On this top of an 80 × 56 mm desk box stand a guide frame and a toggle switch, and three 0.6 mm lift wires pass up through it. With x from the left face and y from the middle to the rear, the wires cross it near x = 16, 32 and 48, swing between y = -10 and 4, and are threaded from below with 3 mm eyes on their ends. The frame's two tenons, 3 × 9 mm, stand at x = 7.5 and 56.5; the switch has an M6 bush 8.4 mm long at x = 71.6, y = -9, and takes 3 N on its lever; a 2 mm countersunk screw goes down into a rail at x = 59.5, y = 17. The 4 mm thick walls have tabs at mid edge, 20 mm wide in front, 19.7 mm at the removable rear and 10 mm at the left; yearly need: 400.

Nearly everything here is a through-hole, so a laser cuts the lid from 4 mm walnut in one pass. Only the countersink and the 1 mm outer rounding need a router.

The three slots are 4 mm wide, which passes a 3 mm eye. They are 22 mm long, from y = -14 to 8, and so clear the swinging wires by about 4 mm at each end.

The frame's mortises are 3 × 9.2 mm. The left one stops 2 mm short of the wall's notch, the thinnest wood in the lid. The notches are 20.2 and 10.2 mm wide, to glue at the front and left and to slide at the rear.

The switch hole is 6.2 mm. A 4 mm lid leaves 4.4 mm of the bush for washer and nut. The grain runs along the 80 mm. That leaves the narrow wood beside the left mortise short-grained, until tab and tenon are glued in on either side of it.

CAD program (CadQuery, mm):

```python
"""Lid, outer face up. The origin is the middle of its underside, so x here is 40 mm less than x from the box's left face."""

import cadquery as cq

BOX_W = 80
BOX_D = 56
WALL = 4
EDGE_R = 1
LONG_TAB = 20
END_TAB = 10
FIT = 0.2
LID_SLOT_W, LID_SLOT_L, LID_SLOT_PITCH, LID_SLOT_Y = 4, 22, 16, -3
FRAME_X = 32
FRAME_W = 54
POST_TENON_W = 9
POST_SHOULDER = 1
RAIL_W = 14
RAIL_Y = BOX_D / 2 - WALL - RAIL_W / 2
LID_SCREW_X = 59.5  # behind the right post
SCREW_HOLE_D = 2.2
WOOD_HEAD_D = 4
SWITCH_X, SWITCH_Y, SWITCH_HOLE = 71.6, -9, 6.2


def eased_board(length, width):
    """A wall-thick board whose outer edges are rounded."""
    return (
        cq.Workplane("XY")
        .box(length, width, WALL, centered=(True, True, False))
        .edges("|Z or >Z")
        .fillet(EDGE_R)
    )


def deck_notches():
    """What lid and bottom share: notches for the tabs of the front, rear and left wall."""
    return (
        cq.Workplane("XY")
        .pushPoints([(0, -BOX_D / 2), (0, BOX_D / 2)])
        .rect(LONG_TAB + FIT, 2 * WALL)
        .extrude(WALL)
        .pushPoints([(-BOX_W / 2, 0)])
        .rect(2 * WALL, END_TAB + FIT)
        .extrude(WALL)
    )


def lid_openings():
    frame_x = FRAME_X - BOX_W / 2
    post_dx = (FRAME_W - WALL - POST_SHOULDER) / 2
    return (
        cq.Workplane("XY")
        .pushPoints([(frame_x + i * LID_SLOT_PITCH, LID_SLOT_Y) for i in (-1, 0, 1)])
        .rect(LID_SLOT_W, LID_SLOT_L)
        .extrude(WALL)
        .pushPoints([(frame_x - post_dx, 0), (frame_x + post_dx, 0)])
        .rect(WALL - POST_SHOULDER, POST_TENON_W + FIT)
        .extrude(WALL)
        .pushPoints([(SWITCH_X - BOX_W / 2, SWITCH_Y)])
        .circle(SWITCH_HOLE / 2)
        .extrude(WALL)
    )


lid = (
    eased_board(BOX_W, BOX_D)
    .cut(deck_notches())
    .cut(lid_openings())
    .faces(">Z")
    .workplane(origin=(0, 0, WALL))
    .pushPoints([(LID_SCREW_X - BOX_W / 2, RAIL_Y)])
    .cskHole(SCREW_HOLE_D, WOOD_HEAD_D, 90)
)

result = lid
```
